This piece closes a small worm gearbox in a robot sweeper, holds its motor down and supports the top of its output spindle. From the spindle's axis, with z up from the robot's underside, all in mm: the tray below ends at z 28.5, 0.08 inside the corners (−15.5, −15.5), (10, −15.5), (35.8, −10), (35.8, 22.2) and (−15.5, 22.2), rounded to 2 at x 35.8 and to 6 elsewhere. Its screw bosses, 5.5 across, end at z 36.5 at (−9.5, −9.5), (−9.5, 16) and (21.5, −6). The motor's axis lies along x at y 10.05, z 28.5. Its can runs from x 9 to 34.1, 20.4 wide and 15.4 high, with a 6.15 nose in front and solder tags behind. The spindle's end is 2 across, reaches z 38.2 and carries a gear up to z 34. At stall it pushes sideways with up to 6 N; it turns at 167 rpm in grease. Yearly need: 200,000.

I mould a cap in ABS whose edge lies flush with the tray's. Its roof lies from z 36.5 to 38, just above the motor's can at z 36.2 and level with the tops of the bosses, where three ears with sockets centre it.

Ribs under the roof hold the upper half of the motor's nose and can, so the lid also keeps the motor in place and it needs no screws of its own. An opening in the end wall, 18.8 mm wide at the joint, lets the tags and leads out.

The spindle runs in a 2.2 mm hole through a short boss that reaches down to z 34.5, half a millimetre above the gear. Less the 0.3 mm lead-in at its mouth, that makes a bearing 3.2 mm long. At stall the pressure is 6 / (2 × 3.2) = 0.9 MPa, low enough for greased ABS at this speed, so I save a separate bush.

CAD program (build123d, mm):

```python
"""Gearbox lid."""

import math
from build123d import *

WALL = 1.5
DRAFT, RIB_DRAFT = 1.0, 0.6
CLEAR_D = 2.9
EAR_D, SPIGOT_D, SPIGOT_H = 8.2, 5.8, 1.2
RUN_D = 2.2
LEAD_IN = 0.3
WORM_MODULE = 0.5
WORM_PITCH_D = 5
WORM_TEETH = 30
WORM_Y = (WORM_PITCH_D + WORM_MODULE * WORM_TEETH) / 2 + 0.05
CAN_D, CAN_FLATS, CAN_L = 20.4, 15.4, 25.1
NOSE_D = 6.15
NOSE_L = 1.6
MOTOR_Z = 28.5
LID_Z = 36.5
MOTOR_X, SADDLES = 9, (14, 29)
WORM_WHEEL_Z1 = 34
LID_BEARING_Z = WORM_WHEEL_Z1 + 0.5
GEARBOX_OUTLINE = [(-15.5, -15.5), (10, -15.5), (35.8, -10), (35.8, 22.2), (-15.5, 22.2)]
LID_SCREWS = [(-9.5, -9.5), (-9.5, 16), (21.5, -6)]
ON_FLOOR = (Align.CENTER, Align.CENTER, Align.MIN)


def slope(angle):
    return math.tan(math.radians(angle))


def drafted(sketch, z0, z1, angle=DRAFT, mode=Mode.ADD):
    """Extrudes a sketch from z0 to z1, narrowing toward z1."""
    way = math.copysign(1, z1 - z0)
    solids = []
    for face in sketch.faces():
        solid = Solid.extrude(face.moved(Pos(Z=z0)), (0, 0, z1 - z0))
        sides = [f for f in solid.faces() if abs(f.normal_at().Z) < 0.5]
        solids.append(solid.draft(sides, Plane((0, 0, z0), z_dir=(0, 0, way)), angle))
    add(solids, mode=mode)


def block(length, width, z0, z1, corner=0, angle=DRAFT, mode=Mode.ADD):
    """A drafted rectangle, length by width at z0."""
    with BuildSketch() as outline:
        RectangleRounded(length, width, corner) if corner else Rectangle(length, width)
    drafted(outline.sketch, z0, z1, angle, mode)


def post(d, z0, z1, angle=RIB_DRAFT, mode=Mode.ADD):
    """A drafted round post from its root at z0 to its tip at z1, d across at the tip."""
    root = d / 2 + abs(z1 - z0) * slope(angle)
    with Locations((0, 0, min(z0, z1))):
        Cone(*((root, d / 2) if z1 > z0 else (d / 2, root)), abs(z1 - z0), align=ON_FLOOR, mode=mode)


def rod(d, z0, z1, mode=Mode.ADD):
    with Locations((0, 0, min(z0, z1))):
        Cylinder(d / 2, abs(z1 - z0), align=ON_FLOOR, mode=mode)


def bore(d, z0, z1, mode=Mode.SUBTRACT):
    """A cored hole with a lead-in at its mouth, z1."""
    rod(d, z0, z1, mode)
    post(d, z1, z1 - math.copysign(LEAD_IN, z1 - z0), 45, mode)


def ear(z):
    """A screw hole through a plate whose underside is at z, with a spigot that sits over the boss."""
    rod(EAR_D - 0.2, z - SPIGOT_H, z)
    post(SPIGOT_D, z - SPIGOT_H, z, 5, Mode.SUBTRACT)
    rod(CLEAR_D, z, z + WALL, Mode.SUBTRACT)


def can_outline(play=0.0):
    with BuildSketch() as outline:
        Circle(CAN_D / 2 + play)
        Rectangle(2 * CAN_D, CAN_FLATS + 2 * play, mode=Mode.INTERSECT)
    return outline.sketch


ALONG_MOTOR = Plane((MOTOR_X, WORM_Y, MOTOR_Z), x_dir=(0, 1, 0), z_dir=(-1, 0, 0))


def gearbox_outline(inset=0.0):
    with BuildSketch() as outline:
        Polygon(*GEARBOX_OUTLINE, align=None)
        if inset:
            offset(amount=-inset, kind=Kind.INTERSECTION)
        fillet(outline.vertices().filter_by(lambda v: v.X < MOTOR_X + 5), 6 - inset)
        fillet(outline.vertices().filter_by(lambda v: v.X > MOTOR_X + CAN_L - 1), 2 - inset)
    return outline.sketch


def motor_seats(z):
    """Bulkhead and saddles from the floor or the roof at z to the motor's axis, and the room for the motor."""
    side = GEARBOX_OUTLINE[-1][1] - WALL / 2
    for x, y0 in ((MOTOR_X - 0.8, WORM_Y - 5.2), *[(x, WORM_Y - CAN_D / 2 - WALL) for x in SADDLES]):
        with Locations((x, (y0 + side) / 2)):
            block(1.4, side - y0, z, MOTOR_Z, angle=RIB_DRAFT)
    extrude(ALONG_MOTOR * can_outline(0.05), amount=-CAN_L - 0.1, mode=Mode.SUBTRACT)
    with Locations(ALONG_MOTOR.location):
        rod(NOSE_D + 0.1, -1, NOSE_L + 0.2, Mode.SUBTRACT)
    with Locations((MOTOR_X + CAN_L + 1, WORM_Y)):
        block(6, CAN_D - 1.6, MOTOR_Z, MOTOR_Z + math.copysign(4.6, z - MOTOR_Z), angle=5, mode=Mode.SUBTRACT)


with BuildPart() as lid:
    drafted(gearbox_outline(0.08), MOTOR_Z, LID_Z + WALL, RIB_DRAFT)
    drafted(gearbox_outline(WALL), MOTOR_Z, LID_Z, RIB_DRAFT, Mode.SUBTRACT)
    motor_seats(LID_Z)
    with Locations(*LID_SCREWS):
        ear(LID_Z)
    # Upper bearing of the spindle
    post(5, LID_Z, LID_BEARING_Z)
    bore(RUN_D, LID_Z + WALL, LID_BEARING_Z)

result = lid.part
```
